The last pinion in a small servo drives the output wheel, which is acetal with 25 teeth, module 0.5, 25° pressure angle, 4.7 mm face and teeth 0.80 mm thick at the 12.5 mm pitch circle, at a centre distance of 8.6 mm. From the pinion's lower end, the output wheel spans 0 to 4.7 mm; a steel wheel with a reamed 4.8 mm hole, 1.4 mm thick, must be fixed on at 4.95 mm and brings 134 mN m at stall; a fixed bush follows at 6.5 mm. It turns slowly, greased, on a fixed hardened pin of 1.47 mm h5 that it loads with 80 N. Yearly quantity: 30,000.

Slow turning under 80 N makes this as much a bearing as a gear. Phosphor bronze suits the hard pin and the acetal wheel, and 80 / (1.5 x 4.95) gives 11 MPa in the bore. The bore is 1.5 mm H7, for at least 0.03 mm of play.

Ten teeth give a 2.5:1 step. The centre distance is 0.15 mm under the nominal 8.75, and the plastic teeth are thick because they are the weaker ones. I therefore cut the bronze teeth thin, by 0.26 mm, which leaves about 0.07 mm of backlash. They are 4.95 mm long and cover the wheel's whole face.

Above that the teeth are turned down to stubs of 4.83 mm, 1.4 mm long, which press into the steel wheel. The top then lies 0.15 mm under the bush. The bore widens to 1.6 mm inside the stubs, so the press can't pinch the pin. Blank, seat and bore are cut in one holding before hobbing.

The model, in CadQuery:

```python
"""Third pinion."""

import cadquery as cq
from math import acos, cos, degrees, dist, pi, radians, sin, tan

CHAMFER = 0.1
MODULE, TEETH, SHIFT, THINNING = 0.5, 10, 0.1, 0.26
TIP_D, FACE = 5.8, 4.95
PRESSURE_ANGLE, ROOT_FILLET = 25, 0.35
GEAR_BORE = 1.5
SEAT_D, SEAT_LENGTH = 4.8, 1.4
RELIEF_D = 1.6
STUB_PRESS = 0.03  # of a pinion's stubs in its wheel


def polar(r, angle):
    return r * cos(radians(angle)), r * sin(radians(angle))


def gear_outline():
    """Involute spur gear with one tooth on +x."""
    pitch_r = MODULE * TEETH / 2
    angle = radians(PRESSURE_ANGLE)
    root_d = MODULE * (TEETH - 2.5 + 2 * SHIFT)
    base_r, root_r, tip_r = pitch_r * cos(angle), root_d / 2, TIP_D / 2
    thickness = MODULE * (pi / 2 + 2 * SHIFT * tan(angle)) - THINNING

    def flank(r, side, tooth, aside=0):
        roll = acos(min(base_r / r, 1))
        half = thickness / (2 * pitch_r) + tan(angle) - angle - tan(roll) + roll + aside / r
        return polar(r, 360 * tooth / TEETH + side * degrees(half))

    root_gap = dist(flank(root_r, 1, 0), flank(root_r, -1, 1))
    fillet_r = min(ROOT_FILLET * MODULE, 0.44 * root_gap)
    bulge = fillet_r * (1 - cos(pi / 4))
    middle_r = (base_r + tip_r) / 2

    outline = cq.Workplane("XY").moveTo(*flank(root_r, -1, 0, fillet_r))
    for tooth in range(TEETH):
        outline = (
            outline
            .threePointArc(flank(root_r + bulge, -1, tooth, bulge), flank(root_r + fillet_r, -1, tooth))
            .lineTo(*flank(base_r, -1, tooth))
            .threePointArc(flank(middle_r, -1, tooth), flank(tip_r, -1, tooth))
            .threePointArc(flank(tip_r, 0, tooth), flank(tip_r, 1, tooth))
            .threePointArc(flank(middle_r, 1, tooth), flank(base_r, 1, tooth))
            .lineTo(*flank(root_r + fillet_r, 1, tooth))
            .threePointArc(flank(root_r + bulge, 1, tooth, bulge), flank(root_r, 1, tooth, fillet_r))
            .threePointArc(flank(root_r, 0, tooth + 0.5), flank(root_r, -1, tooth + 1, fillet_r))
        )
    return outline.close()


def turned(*points):
    """A closed profile of (radius, height) points, revolved about z."""
    return cq.Workplane("XZ").polyline(points).close().revolve(360, (0, 0, 0), (0, 1, 0))


length, stub_r = FACE + SEAT_LENGTH, (SEAT_D + STUB_PRESS) / 2
relief_r = RELIEF_D / 2

stub_cut = turned(
    (stub_r, FACE),
    (TIP_D, FACE),
    (TIP_D, length),
    (stub_r - CHAMFER, length),
    (stub_r, length - CHAMFER),
)
bore = cq.Workplane("XY").circle(GEAR_BORE / 2).extrude(length)
# A relief that is entered from its upper end.
relief = turned(
    (0, FACE),
    (relief_r, FACE),
    (relief_r, length - CHAMFER),
    (relief_r + CHAMFER, length),
    (0, length),
)

result = gear_outline().extrude(length).cut(stub_cut).cut(bore).cut(relief)
```
